The robot's battery needs a seat on the hull floor that keeps it from moving sideways. The pack measures 160 (x) × 270 (y) × 74 mm and weighs 5.8 kg. It may touch foam only: pads that are 3.5 mm thick when squeezed lie under it and against its two long sides. The side pads are 60 mm long and 30 mm high.

Datum is the pack's centre on the floor.
- Four M5 studs rise from the floor at x ±42, y ±154. Hold-down straps come onto the same studs.
- Neighbouring plates leave x ±86 free.
- Plugs leave the pack's long sides from 55 mm above the floor.

Allow 171 N sideways, three times the pack's weight. The hull is closed but can be damp. One per robot, 120 a year.

A shallow channel is enough, because the straps hold the pack down and at its ends. I cut it from 1.5 mm 5052-H32 and fold up the two long sides; the alloy bends well and needs no coating in a damp hull.

Inside it is 167 mm wide: the 160 mm pack plus 3.5 mm of foam on each side. Outside it is 170 mm, within the 172 mm free.

The sides are 42 mm high. That backs the whole 30 mm pad and stays 13 mm below the plugs. With 171 N on two pads, about 24 mm up, the fold sees roughly 90 MPa over the pads' 120 mm.

The floor runs 328 mm long to take the studs in 6 mm holes, so the straps' nuts fix the tray too. The top corners are rounded to 5 mm.

CAD program (FreeCAD, mm):

```python
"""Battery tray."""

import FreeCAD as App
import Part
from FreeCAD import Vector

THIN = 1.5
BATTERY = (160, 270, 74)
BATTERY_PAD_GAP = 3.5
BATTERY_STRAP_X = 42
BATTERY_STUD_Y = 154
BATTERY_TRAY_H = 42
BATTERY_STUDS = [(x, y) for x in (-BATTERY_STRAP_X, BATTERY_STRAP_X) for y in (-BATTERY_STUD_Y, BATTERY_STUD_Y)]


def trough(x, y, bottom, top, r):
    """Block from -x to x and -y to y, its two long bottom edges rounded to radius r."""
    block = Part.makeBox(2 * x, 2 * y, top - bottom, Vector(-x, -y, bottom))
    edges = [e for e in block.Edges
             if abs(e.CenterOfMass.z - bottom) < 0.01 and abs(abs(e.CenterOfMass.x) - x) < 0.01]
    return block.makeFillet(r, edges)


x = BATTERY[0] / 2 + BATTERY_PAD_GAP + THIN
y = BATTERY_STUD_Y + 10

# Bent sheet, inside radius THIN
tray = trough(x, y, 0, BATTERY_TRAY_H, 2 * THIN)
tray = tray.cut(trough(x - THIN, y, THIN, BATTERY_TRAY_H, THIN))

# Upper corners of the side walls
corners = [e for e in tray.Edges
           if abs(e.CenterOfMass.z - BATTERY_TRAY_H) < 0.01 and abs(e.Length - THIN) < 0.01]
tray = tray.makeFillet(5, corners)

holes = [Part.makeCylinder(3, THIN + 2, Vector(hx, hy, -1)) for hx, hy in BATTERY_STUDS]
tray = tray.cut(holes)

result = tray
Part.show(result)
```
